Loose strap ends or a thin cable should lie flat along the padded shoulder bands of an exoskeleton, not swing about and catch on parcels. Each band is 60 mm wide, faced with heavy nylon cloth that can be sewn, and has four places for a keeper, the uppermost where the band slants outward. The keeper carries no more than a tug by hand. It must not scratch the wearer's neck or hands, and has to last through sweat, dust and washing. With eight on each unit, 4,000 are needed a year.

A short piece of webbing, sewn across the band at its two ends, does all that is asked. It stays soft, and holds whatever is tucked under it against the band.

The piece is 56 mm long. On a 60 mm band that leaves 2 mm at each side, so where the band is straight the cut ends stay on the cloth and do not stand over the edge, where they would rub. At the uppermost place, a keeper set like the others would stand out at one corner, by about 2 mm, and rub. There the keeper is sewn on turned by about 10 degrees, square to the slanting band, and centred between its edges, which keeps all four corners on the cloth. The closest has just under 1 mm to spare, so this place is marked on the cloth with a template before sewing. It is 20 mm wide, the width of common narrow webbing, so only its length has to be cut. At 1 mm thick it bends easily and can be stitched with the band's own needle and thread.

The webbing is nylon or polyester, and the pieces are cut against a stop on an ultrasonic webbing cutter. This gives every one the same length and seals the ends with a smooth edge, so that they neither fray in the wash nor scratch. A steel-rule die would cut them cold and leave them to fray.

The model below is a plain flat piece, the same for all four places; its comments give the turn at the uppermost place, and the webbing's material and sealed ends.

The model, in CadQuery:

```python
"""Strap keeper."""

import cadquery as cq

WEB_T = 1
NARROW = 20
YOKE_W = 60
KEEPER = (NARROW, YOKE_W - 4)  # along and across the band; at the uppermost place it is sewn on turned by about 10 degrees, square to the band and centred

# nylon or polyester webbing, its ends sealed by the ultrasonic cutter
keeper = cq.Workplane("XY").rect(*KEEPER).extrude(WEB_T)

result = keeper
```
